Baked pizzas leave an oven's wire belt over the end of the conveyor frame, and this part leads them across its edge; staff remove it by hand for cleaning. Heights are from the belt's shaft axis. The belt's top is at +19.4 mm, and the belt is 650 mm wide. The frame's end face runs from -22.5 to +19.5 mm, with M5 threads 285 mm to each side of the middle, at -7 mm. Hand knobs of 24 mm diameter go there. Nothing may stand above the belt, where food would catch. A hand may press on the outer edge with 200 N. It gets warm and greasy. 400 a year.

Food must meet no step, so the highest point has to lie just under +19.4 mm. I fold one strip of 1 mm 304: an upright face against the frame, and a lip that falls 7 mm over a reach of 17 mm. The fold's corner is set at +20 mm, and its 2 mm outer radius brings the real crest down to about +19.0 mm, 0.4 mm below the belt.

The strip is 650 mm long, as wide as the belt. Its upright face ends at -21 mm, within the frame's end, and has two 5.5 mm holes for the knobs. The lip stays about 7 mm above the knobs, so fingers can turn them.

A hand 100 mm wide that presses with 200 N on the outer edge gives 200 × 16.5 / 16.7 = 198 MPa at the bend, under the 230 MPa or so at which 304 yields. A single sharp fold on the press brake makes the part, with no weld to trap grease; the edges are deburred.

The part in FreeCAD (millimetres):

```python
"""End shelf."""

import math

import FreeCAD as App
import Part
from FreeCAD import Vector

SKIN = 1
CLEAR = {3: 3.2, 4: 4.5, 5: 5.5, 6: 6.6, 8: 9}
SIDES = (-1, 1)
RAIL_Z = (-24, 21)
SHELF_W, SHELF_LIP, SHELF_HOLES = 650, (17, 7), [(s * 285, -7) for s in SIDES]

top = RAIL_Z[1] - 1
bottom = RAIL_Z[0] + 3
run, drop = SHELF_LIP
slope = math.hypot(run, drop)


def nearest_edge(shape, point):
    return min(shape.Edges, key=lambda e: e.CenterOfMass.distanceToPoint(point))


# Bent sheet: the outer face runs through the first three corners
outer = (0, top)
inner = (SKIN, top - SKIN * (slope + drop) / run)
section = [
    (run, top - drop),
    outer,
    (0, bottom),
    (SKIN, bottom),
    inner,
    (run - SKIN * drop / slope, top - drop - SKIN * run / slope),
]

points = [Vector(x, -SHELF_W / 2, z) for x, z in section]
profile = Part.Face(Part.makePolygon(points + points[:1]))
result = profile.extrude(Vector(0, SHELF_W, 0))
for (x, z), radius in ((outer, 2 * SKIN), (inner, SKIN)):
    result = result.makeFillet(radius, [nearest_edge(result, Vector(x, 0, z))])

holes = [
    Part.makeCylinder(CLEAR[5] / 2, 3 * SKIN, Vector(-SKIN, y, z), Vector(1, 0, 0))
    for y, z in SHELF_HOLES
]
result = result.cut(holes)

Part.show(result)
```
